Each of a motor stator's twelve slots needs insulation between the iron and a 400 V winding of 1.25 mm wire. That makes 14,400 liners a year.

The slot lies between two teeth with parallel flanks, 10 mm wide and 30° apart. Measured from the motor's axis along each tooth, the flanks run from 36.5 to 50 mm. The floor has two flats that meet in the middle, and its corners are rounded to 0.65 mm. Toward the bore, the tooth tips lean in to a mouth 2.6 mm wide. The stack is 90 mm long, and its punched edges have small burrs.

Moulded insulators with the teeth's outline stand on both ends of the stack. The wire needs at least 3 mm of surface path to the iron there. The liner goes in lengthwise before winding. After winding, a wedge with a head 7.2 mm wide slides in behind the tooth tips and shuts the slot, and resin later fills what gaps remain. The winding is class F.

The slot must lose little room to its lining, so the liner is a film only 0.25 mm thick: PET, faced with aramid paper for class F. A steel-rule die cuts the blank, which is folded hot over a former.

It follows the whole slot in one piece. Five creases shape the two flanks, the two flats of the floor and a lip under each tooth tip. The lips are about 3.3 mm long and end 2.9 mm apart, which would still let a wire through. The wedge's head lies on both lips and closes that gap, so the wire can't reach the iron beside the mouth.

The liner is 96 mm long and stands 3 mm past the stack at each end. There it laps the end insulators on flanks, floor and lips, which gives the 3 mm of surface path all round.

It is folded 0.1 mm smaller than the slot on each wall, so it slides past the burrs without tearing.

The model, in CadQuery:

```python
"""Slot liner."""

import math
import cadquery as cq

SLOTS = 12
SHEET_T = 0.35
SHEETS = 257
STACK_L = SHEETS * SHEET_T
TOOTH_W, TOOTH_FROM, TOOTH_TO, TIP_R, SLOT_MOUTH, SLOT_ROUND = 10, 36.5, 50, 35.2, 2.6, 0.65
LINER_T, LINER_OVER, LINER_LIP = 0.25, 3, 3.3  # flanks, floor and lips all lap the end insulators: 3 of creepage from wire to iron
LINER_PLAY = 0.1  # it slides in past the sheets' burrs; the resin fills the gap
LINING = LINER_PLAY + LINER_T


def tan(degrees):
    return math.tan(math.radians(degrees))


def polar(radius, angle):
    return radius * math.cos(math.radians(angle)), radius * math.sin(math.radians(angle))


def turned(point, angle):
    (c, s), (x, y) = polar(1, angle), point[:2]
    return (c * x - s * y, s * x + c * y, *point[2:])


def outline(points):
    """A closed outline through (x, y), or (x, y, radius) where the corner is rounded."""
    wire = cq.Wire.makePolygon([cq.Vector(*p[:2]) for p in points], close=True)
    for radius in {p[2] for p in points if len(p) > 2}:
        corners = [p[:2] for p in points if p[2:] == (radius,)]
        wire = wire.fillet2D(radius, [v for v in wire.Vertices() if any(math.dist((v.X, v.Y), c) < 1e-4 for c in corners)])
    return wire


HALF_SLOT = 180 / SLOTS
TIP_END = turned((TIP_R, SLOT_MOUTH / 2), -HALF_SLOT)
TIP_ANGLE = math.degrees(math.atan2(-TIP_END[1] - TOOTH_W / 2, TOOTH_FROM - TIP_END[0]))
LINER_L = STACK_L + 2 * LINER_OVER


def liner_points(inset):
    """One face of the liner: the slot's wall, moved in by inset."""
    flank, radius, (along, across) = -TOOTH_W / 2 - inset, SLOT_ROUND - inset, turned((-LINER_LIP, -inset), TIP_ANGLE)
    corners = [(TOOTH_FROM + along, across - TOOTH_W / 2), (TOOTH_FROM + inset * tan(TIP_ANGLE / 2), flank, radius), (TOOTH_TO - inset, flank, radius)]
    half = [turned(p, HALF_SLOT) for p in corners]
    return [*[(x, -y, *r) for x, y, *r in half], ((TOOTH_TO - inset) / math.cos(math.radians(HALF_SLOT)), 0, radius), *half[::-1]]


liner = (
    cq.Workplane("XY")
    .add(outline([*liner_points(LINER_PLAY), *liner_points(LINING)[::-1]]))
    .toPending()
    .extrude(LINER_L)
)

result = liner
```
